Each arm of a spraying aircraft folds sideways by 120 degrees. This part is the moving half of the hinge.

Datum: the tube's axis at the pin's station; x toward the tip, y toward the folding side, z up.

- Pin: 4 mm, upright, at y = 12, in a fork with a slot 14 mm high.
- Jaws: 36.5 mm round, ending on a plane 10 mm outboard of the pin, turned 6 degrees about it. The slot's floor is parallel, 10.1 mm inboard.
- On the pin: a friction washer 8 x 1 mm below; disc springs 8 mm across, 3.75 mm high when pressed, above, under a head at z = 5.5.
- Outer tube: 30 mm outside, starting at x = 21.
- A lock nut slides over from the tip, bore 34.2 mm, and pulls inward on a 45 degree cone from x = 24.
- Two 4.5 mm leads and one of 2 mm pass through.
- 120 N upward at x = 253.
- Wet, dirty; 2,400 a year.

Most of the part is round, so I turn it from 6061-T6 bar and mill the blade after that. Anodising protects it.

The blade is 12.9 mm thick in the 14 mm slot and ends 5.5 mm behind the pin. Wells of 8.2 mm hold springs and washer captive; the washer stands 0.55 mm proud, so it rubs instead of the blade.

Beyond the jaws' plane the part widens to a full 36.5 mm collar. The nut's cone pulls this against the jaws, which keeps the arm's bending out of the thin blade.

The leads pass through a way 19 x 9 mm beside the pin, with a 1 mm radius round its mouth. About 1.9 mm of metal stays between it and the wells.

The tube goes 30 mm deep into a 30.2 mm bore, which leaves 0.1 mm for epoxy; four sunk rivets lock it. The socket is 34 mm outside, so the nut slides over. Just past the cone, 120 N x 228 mm gives 19 MPa.

The part in CadQuery (millimetres):

```python
"""Tongue."""

import math
import cadquery as cq

PIN_Y = 12
PIN_D = 4
PIN_L = 14
PIN_PLAY = 0.05
PIN_SEAT_Z = -8.5
SOCKET_D, SOCKET_BORE, KNUCKLE_D = 34, 30.2, 36.5  # the bore leaves 0.1 all round for epoxy
TONGUE_SEAT = 21
TONGUE_END = 51
SLOT_H, TONGUE_H = 14, 12.9
LEAD_IN = 0.5
DISC_D = 8
DISC_T = 0.4
DISC_CONE = 0.2
DISC_TRAVEL = 0.15
DISCS_NESTED = 3
DISC_PACKS = 3
SHIM_T, WELL_D = 1, DISC_D + 0.2
FACE_SLANT = 6
FACE_OFF = 10
TONGUE_NOSE = -5.5
CONE_X = 24  # the lock nut's seat on the tongue
WAY_W = 19
WAY_H = 9
WAY_R = 4.2
WAY_EDGE_R = 1
TONGUE_WAY = -15.5
RIVET_X = 43
RIVET_HOLE = 3.3
RIVET_SEAT = 6.75
RIVET_FLUSH = 16.5


def sin(a):
    return math.sin(math.radians(a))


def cos(a):
    return math.cos(math.radians(a))


def tan(a):
    return math.tan(math.radians(a))


def turned(profile, axis="X"):
    """A body of revolution from (place along the axis, diameter)."""
    points = [(s, d / 2) if axis == "X" else (d / 2, s) for s, d in profile]
    axis_end = (1, 0, 0) if axis == "X" else (0, 1, 0)
    return cq.Workplane("XZ").polyline(points).close().revolve(360, (0, 0, 0), axis_end)


def slanted(off):
    """A plane of the joint's slant, off from the pin toward the tip."""
    return cq.Plane(
        origin=(off * cos(FACE_SLANT), PIN_Y + off * sin(FACE_SLANT), 0),
        xDir=(-sin(FACE_SLANT), cos(FACE_SLANT), 0),
        normal=(cos(FACE_SLANT), sin(FACE_SLANT), 0),
    )


def wire_way(off, centre, length):
    mouth = cq.Sketch().push([(centre, 0)]).rect(WAY_W, WAY_H).reset().vertices().fillet(WAY_R)
    return cq.Workplane(slanted(off)).placeSketch(mouth).extrude(length)


def across_the_joint(corners):
    """A prism along the slanted faces, from corners (distance from the pin, height) and their mirror images below."""
    side = cq.Plane(
        origin=(0, PIN_Y, 0),
        xDir=(cos(FACE_SLANT), sin(FACE_SLANT), 0),
        normal=(sin(FACE_SLANT), -cos(FACE_SLANT), 0),
    )
    below = [(off, -z) for off, z in corners[::-1]]
    return cq.Workplane(side).polyline(corners + below).close().extrude(KNUCKLE_D, both=True)


def rivet_seat():
    """A drill's point under a shallow bore."""
    return turned([(1, 0), (1, RIVET_SEAT), (0, RIVET_SEAT), ((RIVET_HOLE - RIVET_SEAT) / 2 / tan(59), RIVET_HOLE), (-4, RIVET_HOLE), (-4, 0)], "Z")


TONGUE_WAY_L = 28
TONGUE_START = -7
CONE_L = (KNUCKLE_D - SOCKET_D) / 2
TONGUE_OUTSIDE = [(TONGUE_END, SOCKET_D - 0.8), (TONGUE_END - 0.4, SOCKET_D), (CONE_X + CONE_L, SOCKET_D), (CONE_X, KNUCKLE_D), (TONGUE_START, KNUCKLE_D)]
TONGUE_INSIDE = [(TONGUE_END, SOCKET_BORE + 1), (TONGUE_END - 0.5, SOCKET_BORE), (TONGUE_SEAT, SOCKET_BORE)]
PACK_H = DISCS_NESTED * DISC_T + DISC_CONE
WELL_FLOOR, SHIM_SEAT = PIN_SEAT_Z + PIN_L - DISC_PACKS * (PACK_H - DISC_TRAVEL), SHIM_T - SLOT_H / 2

tongue = turned(TONGUE_OUTSIDE + [(TONGUE_START, 0), (TONGUE_SEAT, 0)] + TONGUE_INSIDE[::-1])
blade = [(TONGUE_NOSE, TONGUE_H / 2 - LEAD_IN), (TONGUE_NOSE + LEAD_IN, TONGUE_H / 2), (FACE_OFF, TONGUE_H / 2)]
tongue = tongue.intersect(across_the_joint([*blade, (FACE_OFF, KNUCKLE_D), (2 * TONGUE_END, KNUCKLE_D)]))

tongue = tongue.cut(wire_way(TONGUE_NOSE, TONGUE_WAY, TONGUE_WAY_L))
nose = tongue.faces(cq.selectors.DirectionMinMaxSelector(slanted(0).zDir, directionMax=False)).val()
tongue = tongue.newObject(nose.innerWires()[0].Edges()).fillet(WAY_EDGE_R)

pin_hole = cq.Workplane("XY", origin=(0, PIN_Y, 0)).circle((PIN_D + PIN_PLAY) / 2).extrude(KNUCKLE_D / 2, both=True)
tongue = tongue.cut(pin_hole)

# springs and washer lie captive in these
spring_well = cq.Workplane("XY", origin=(0, PIN_Y, WELL_FLOOR)).circle(WELL_D / 2).extrude(TONGUE_H / 2)
washer_well = cq.Workplane("XY", origin=(0, PIN_Y, SHIM_SEAT)).circle(WELL_D / 2).extrude(-TONGUE_H / 2)
tongue = tongue.cut(spring_well).cut(washer_well)

seat = rivet_seat().translate((RIVET_X, 0, RIVET_FLUSH))
for angle in range(0, 360, 90):
    tongue = tongue.cut(seat.rotate((0, 0, 0), (1, 0, 0), angle))

result = tongue
```
